A coil spring presses the tail of a tug's wheel arm down. This bracket passes the spring's force into the arm and also meets the rubber stops at both ends of travel. Measure from the spring's axis, x outward from the arm.

- The arm's flat steel face is at x = -26. It is about 40 high at the axis and tapers to 30 at its end, 22 behind the axis.
- Spring: 34 outside, 27 inside, standing on the bracket; up to 330 N.
- A fixed M10 rod runs down the axis. As the arm swings, the bracket shifts up to 1.5 sideways against it.
- Rubber stops of 22 diameter on the rod meet the bracket from above, inside the spring, and from below.
- The tyre's edge is 35 ahead of the axis.
- 400 a year, in a dusty hall.

A short cantilever does this job: 8 mm S235 plate, 44 mm wide with a round end, laser-cut and welded to the arm. At the weld, 330 N x 26 mm = 8.6 N m gives 18 MPa.

The spring must not walk, so it stands in a milled seat, 35 mm across and 3 mm deep. That leaves 5 mm of plate. Even if the whole width were that thin at the seat's edge, the stress would be about 31 MPa.

The rod's hole is 15 mm. It leaves 2.5 mm all round for the 1.5 mm of sideways shift, and it is still well under the 22 mm stops, which land on solid metal. The lug's edge lies 22 mm from the axis, so the tyre keeps 13 mm.

The part in CadQuery (millimetres):

```python
"""Spring lug. About the spring's axis."""

import cadquery as cq

ARM_X = 174
ARM_T = 12
HOUSING_X = ARM_X + ARM_T
SPRING_X = 212
LUG_T, LUG_W, LUG_SEAT_D, LUG_SEAT_DEEP, LUG_HOLE = 8, 48, 35, 3, 15

root = HOUSING_X - SPRING_X
lug_r = LUG_W / 2 - 2

lug = (
    cq.Workplane("XY")
    .moveTo(root, -lug_r)
    .lineTo(0, -lug_r)
    .threePointArc((lug_r, 0), (0, lug_r))
    .lineTo(root, lug_r)
    .close()
    .extrude(LUG_T)
    .faces(">Z")
    .workplane(origin=(0, 0, LUG_T))
    .cboreHole(LUG_HOLE, LUG_SEAT_D, LUG_SEAT_DEEP)
)

result = lug
```
